Flasks can stick on the ground glass cone of a rotary evaporator, and a nut worked by the fingers should push them off without anyone pulling at the glass. It runs on an M39 × 2 thread that lies 4 to 25 mm in front of a shoulder, the datum; the flask's flat rim, 29 mm inside and 39 mm outside, stands at 41 mm and has to be moved 2 mm. On the way lies a glass collar, 32 mm across, from 37 to 40 mm, and a clip that is taken off first occupies the space from 34 mm on; a joint usually lets go at 30 N or less, ethanol and acetone may drip on the nut, and yearly demand is 2,000.

An internal thread, a grip and a pushing face come out of one mould with an unscrewing core. PBT-GF30 is stiff enough for the thread and stands drips of ethanol and acetone.

Screwed home against the shoulder, the nut is 28 mm long and ends 6 mm short of the clip. From there it is 13 mm to the flask's rim, and 2 mm more frees the joint: 15 mm, or 7.5 turns. The nut's thread is 25.5 mm long, so about 10 mm is still engaged at the end of that travel.

The front lip has a 33 mm bore. It slips over the 32 mm collar and meets the flask's rim between 33 and 39 mm.

The grip is 46.6 mm across and 16 mm long, with 36 shallow flutes. Pushing with 30 N takes about 30 × 0.2 × 39 = 234 N·mm, or 5 N from each of two fingers, which leaves plenty for a joint that has seized harder.

The model, in CadQuery:

```python
"""Ejector nut. The shoulder it is screwed home against is at z = 57, and z points to the flask."""

from math import cos, radians, sin
import cadquery as cq

RING_AT = (44, 57)
EJECTOR_THREAD = 39


def polar(r, angle):
    return r * cos(radians(angle)), r * sin(radians(angle))


def fluted(r, depth, count, height, share=0.5):
    """A grip: a circle with round flutes that take a share of its rim."""
    step = 360 / count
    wp = cq.Workplane("XY", origin=(0, 0, height)).moveTo(*polar(r, -step * (1 - share) / 2))
    for a in ((k + (1 - share) / 2) * step for k in range(count)):
        wp = wp.threePointArc(polar(r, a - step * (1 - share) / 2), polar(r, a))
        wp = wp.threePointArc(polar(r - depth, a + step * share / 2), polar(r, a + step * share))
    return wp.close()


RING_NOSE = 82

grip = fluted(23.3, 0.9, 36, RING_AT[1], 0.6).extrude(73 - RING_AT[1], taper=0.6)
collar = (
    cq.Workplane("XY", origin=(0, 0, 73))
    .circle(44.5 / 2)
    .extrude(85 - 73, taper=1)
    .faces(">Z")
    .edges()
    .fillet(1)
)
thread = (
    cq.Workplane("XY", origin=(0, 0, RING_AT[1]))
    .circle(EJECTOR_THREAD / 2)
    .extrude(RING_NOSE + 0.5 - RING_AT[1])
)
mouth = cq.Workplane("XY", origin=(0, 0, RING_NOSE)).circle(33 / 2).extrude(85 - RING_NOSE)

result = grip.union(collar).cut(thread).cut(mouth)
```
